- Leads welding wire out of a round spool cover and into its conduit.
- Datum: the point where the wire crosses the cover's outer wall.
- Cover: vacuum-formed ABS, 2.5 thick, radius 160 at this height, leaning 3°. It has a 16 mm hole here for the wire. The wall may come out 0.25 mm thicker.
- Wire: 1.2 mm steel, drawn off a winding that is 138 in radius when full, and 93 wide: from 23 on one side of the datum to 70 on the other. It should leave without a kink.
- Conduit coupling: M10 thread, 20 long, with a 19 mm collar that needs a flat seat.
- Load: the conduit's tug as the robot moves. The thin wall must not carry it at one point.
- Dust and spatter.
- One for each robot, 1,500 a year.

Steel wire slides through this block all day, so it is acetal. At 1,500 a year it is milled from plate, without a mould.

The bore leaves the wall at 34° to its tangent. A line at that angle touches a radius of 160 × cos 34° = 133 mm, close to the full winding's 138, so, seen along the spool's axis, the wire of a full spool runs out almost straight. Sideways it does not. From the winding's far end it comes 70 mm across in a free run of √(160² − 138²) = 81 mm, so it slants by up to 41°. A sharp inner edge could kink the wire there, and the wire would saw into it. So the bore's inner end is a bell mouth, which flares on a radius of 5 mm through 65°. The slanting wire then passes the wall's inner face up to 11 mm from the middle of the cover's hole, where a 16 mm hole leaves it only 8. The cover's designer is asked to open the hole to 24 mm; the block still covers it, by 2 mm at each side. A wire pulled tight round 5 mm would still take a bend, so a trial with a full spool must show that it leaves without a kink. The wire's bore is 4 mm. The M10 thread is 23 deep for the coupling's 20, and the mouth is a flat of 24 × 28 for its collar.

The underside is a hollow of the cover's own radius, 28 wide, with a heel that runs 20 mm back from the middle of the wire's hole, so that 8 mm of it lie on the wall behind a 24 mm hole. It spreads a push of the conduit over the thin wall. A pull lifts the heel, and the wall then carries it at the two screws' heads. The pull's line passes 26 mm from the block's front edge and the screws stand 12 mm from it, so they bear about twice the pull. Under each head lies a washer 9 mm across, which presses on 55 mm² of the wall; the bare head would press on 16.

Two M3 screws come from inside the cover, 10° round from the wire's hole, where the block is thick. They are 16 apart, and their holes end about 4 mm below the M10 thread.

CAD program (CadQuery, mm):

```python
"""Wire outlet."""

import math
import cadquery as cq

PITCH = {3: 0.5, 10: 1.5}


def polar(radius, angle):
    return radius * math.cos(math.radians(angle)), radius * math.sin(math.radians(angle))


SHELL_D = 324
SHELL_H = 85
CUP_DRAFT = 3
OUTLET_Z = 44
OUTLET_SLANT = 34
OUTLET_L, OUTLET_H, OUTLET_W, OUTLET_HEEL, OUTLET_SCREWS = 40, 24, 28, 20, (10, 16)  # screws: degrees round the shell, and apart; each with a washer 9 across
WIRE_BORE, BELL_R, BELL_TURN = 4, 5, 65  # the bore's inner end flares on that radius through that angle, as the wire slants by up to 41 degrees
FORMING_ROOM = 0.25  # a formed wall may come out so much thicker
SADDLE_R = SHELL_D / 2 + FORMING_ROOM - (SHELL_H - OUTLET_Z) * math.tan(math.radians(CUP_DRAFT))
OUTLET_MOUTH = polar(OUTLET_L, OUTLET_SLANT)


def revolved(profile, spot, angle):
    """A closed profile of (radius, height) turned about the line through a spot, at that angle in the XY plane."""
    return profile(
        cq.Workplane("XY", origin=spot).transformed(rotate=(0, 0, angle - 90))
    ).close().revolve(360, (0, 0, 0), (0, 1, 0))


def tapped(spot, angle, screw, depth):
    """A blind thread of that depth, with its drilled hole; it opens towards the angle."""
    drill_r = round(screw - PITCH[screw] + 0.01, 1) / 2
    drill_depth = depth + 3 * PITCH[screw]
    corners = [
        (0, 0),
        (screw / 2, 0),
        (screw / 2, -depth),
        (drill_r, -depth),
        (drill_r, -drill_depth),
        (0, -drill_depth - drill_r / math.tan(math.radians(70))),
    ]
    return revolved(lambda plane: plane.polyline(corners), spot, angle)


def saddle_y(x):
    return math.sqrt(SADDLE_R**2 - x**2) - SADDLE_R


def outlet_body():
    across = polar(OUTLET_H / 2, OUTLET_SLANT + 90)
    low, high = ((OUTLET_MOUTH[0] + side * across[0], OUTLET_MOUTH[1] + side * across[1]) for side in (-1, 1))
    return (
        cq.Workplane("XY")
        .moveTo(-OUTLET_HEEL, saddle_y(-OUTLET_HEEL))
        .threePointArc((0, 0), (low[0], saddle_y(low[0])))
        .lineTo(*low)
        .lineTo(*high)
        .lineTo(-OUTLET_HEEL, 4)
        .close()
        .extrude(OUTLET_W / 2, both=True)
    )


def wire_bore():
    """What the wire's bore takes away, with the bell mouth at its inner end."""
    r, top = WIRE_BORE / 2, polar(BELL_R, BELL_TURN)[1]
    middle, rim = ((r + BELL_R - x, top - y) for x, y in (polar(BELL_R, BELL_TURN / 2), polar(BELL_R, BELL_TURN)))
    corners = [(r, top), (r, OUTLET_L), (0, OUTLET_L), (0, -OUTLET_HEEL), (rim[0], -OUTLET_HEEL), rim]
    return revolved(
        lambda plane: plane.polyline(corners).threePointArc(middle, (r, top)),
        (0, 0, 0),
        OUTLET_SLANT,
    )


outlet = outlet_body().cut(tapped((*OUTLET_MOUTH, 0), OUTLET_SLANT, 10, 23))

screw_x, screw_y = polar(SADDLE_R - FORMING_ROOM, 90 - OUTLET_SCREWS[0])
for side in (-1, 1):
    spot = (screw_x, screw_y - SADDLE_R, side * OUTLET_SCREWS[1] / 2)
    outlet = outlet.cut(tapped(spot, 270 - OUTLET_SCREWS[0], 3, 9))

result = outlet.cut(wire_bore())
```
